Pressed onto a 1 mm steel motor shaft, this pinion starts the gear train of a door-lock drive. It turns at 11,600 rpm in both directions. With z = 0 at the motor's front face, the motor's boss ends at z = 0.7 and the shaft at z = 2.2.

The mating nylon wheel has 36 teeth, module 0.3 and 20 degree pressure angle, lies at 6.6 mm centres and is to turn 4.5 times slower. Its face runs from z = 1.1 to 1.9 and can rise by 0.2 mm. Its teeth are shifted inward by 0.2 module, stand 0.8 module above the pitch circle and are thinned by 0.07 mm for backlash, so the pinion's keep their full thickness. They are moulded a further 0.05 mm inward, as nylon swells in damp air; until it has, this adds 0.036 mm of backlash. A fixed hood, open toward the wheel, surrounds the pinion with an inner radius of 1.85 mm at its narrowest and a roof at z = 2.55. At stall the motor gives 0.8 mN m, about 0.7 N at the teeth, and the rotor also stops abruptly at the end of each throw. 200,000 a year.

Eight teeth follow from 36 / 4.5, and on a 1 mm shaft they leave little metal: about 0.38 mm between bore and tooth roots. Brass bears a press fit at that wall and runs well against nylon. It also machines quickly, and hobbing the teeth on the finished bore keeps them concentric, which matters at 11,600 rpm.

- The pinion is 1.3 mm long. With its top flush with the shaft's end it covers z = 0.9 to 2.2, so the wheel stays fully engaged when it rises, and the motor's boss stays clear by 0.2 mm.
- The teeth are shifted outward by 0.2 module, which thickens their roots, and are 1.25 modules high above the pitch circle, which helps to keep them in mesh when the centres open.
- At 3.15 mm over the tips, it clears the hood by more than 0.25 mm.
- The bore is 0.985 mm, 0.015 mm tight on the shaft. A 0.1 mm chamfer at the lower end leads it on.

The model, in CadQuery:

```python
"""Motor pinion. Pinion of stage 1, pressed onto the motor's shaft. Origin on its lower end, 0.9 mm above the motor's front face."""

from math import acos, atan2, cos, pi, radians, sin, sqrt, tan
import cadquery as cq

STAGE_1 = 0.3, 8, 36
FORM_1 = 0.2, 1.25, 0.8
PRESSURE_ANGLE = 20
TIP_CLEARANCE, ROOT_ROUND = 0.3, 0.45  # in modules
MOTOR_PINION_L, MOTOR_PINION_BORE = 1.3, 0.985  # 0.015 tight on the shaft


def polar(radius, angle):
    return radius * cos(angle), radius * sin(angle)


def involute(angle):
    return tan(angle) - angle


def half_tooth(radius, module, teeth, shift, backlash):
    """Half the angle that an involute tooth takes up at this radius."""
    pressure = radians(PRESSURE_ANGLE)
    base = module * teeth / 2 * cos(pressure)
    return (pi / 2 + 2 * shift * tan(pressure) - backlash) / teeth + involute(pressure) - involute(acos(min(base / radius, 1)))


def toothed(flank, root, teeth):
    """A gear's outline with a tooth on +x, from one flank's (radius, half angle) points and the root radius."""
    pitch = 2 * pi / teeth
    (foot, foot_angle), (tip, tip_angle) = flank[0], flank[-1]
    outline = cq.Workplane("XY").moveTo(*polar(foot, -foot_angle))
    for at in (k * pitch for k in range(teeth)):
        outline = (
            outline
            .spline([polar(r, at - a) for r, a in flank[1:]], includeCurrent=True)
            .threePointArc(polar(tip, at), polar(tip, at + tip_angle))
            .spline([polar(r, at + a) for r, a in reversed(flank[:-1])], includeCurrent=True)
            .threePointArc(polar(root, at + pitch / 2), polar(foot, at + pitch - foot_angle))
        )
    return outline.close()


def undercut(radius, module, teeth, shift, depth):
    """Half the angle that a tooth keeps at this radius when a rack's corner, depth below the pitch circle, has rolled past it."""
    pitch_r = module * teeth / 2
    along = sqrt(radius ** 2 - (pitch_r - depth) ** 2)
    corner = module * pi / 4 + (module * shift + depth) * tan(radians(PRESSURE_ANGLE))
    return (corner + along) / pitch_r - atan2(along, pitch_r - depth)


def tip_radius(module, teeth, addendum):
    return module * (teeth / 2 + addendum)


def spur(module, teeth, shift, addendum, mate_addendum, backlash):
    """Involute teeth with round roots, relieved below the base circle for the mate's tips."""
    base = module * teeth / 2 * cos(radians(PRESSURE_ANGLE))
    tip, root = tip_radius(module, teeth, addendum), module * (teeth / 2 - mate_addendum - TIP_CLEARANCE)
    foot = root + ROOT_ROUND * module
    flank = [(r, half_tooth(r, module, teeth, shift, backlash / module)) for r in (foot + (tip - foot) * k / 7 for k in range(8))]
    relieved = [(r, min(a, undercut(r, module, teeth, shift, module * mate_addendum)) if r < base else a) for r, a in flank]
    return toothed(relieved, root, teeth)


def pinion_outline(stage, form):
    return spur(stage[0], stage[1], form[0], form[1], form[2], 0)


result = (
    pinion_outline(STAGE_1, FORM_1)
    .extrude(MOTOR_PINION_L)
    .faces("<Z").workplane(origin=(0, 0, 0))
    .hole(MOTOR_PINION_BORE)
    .edges(cq.selectors.NearestToPointSelector((0, 0, 0)))  # the bore's lower rim
    .chamfer(0.1)
)
```
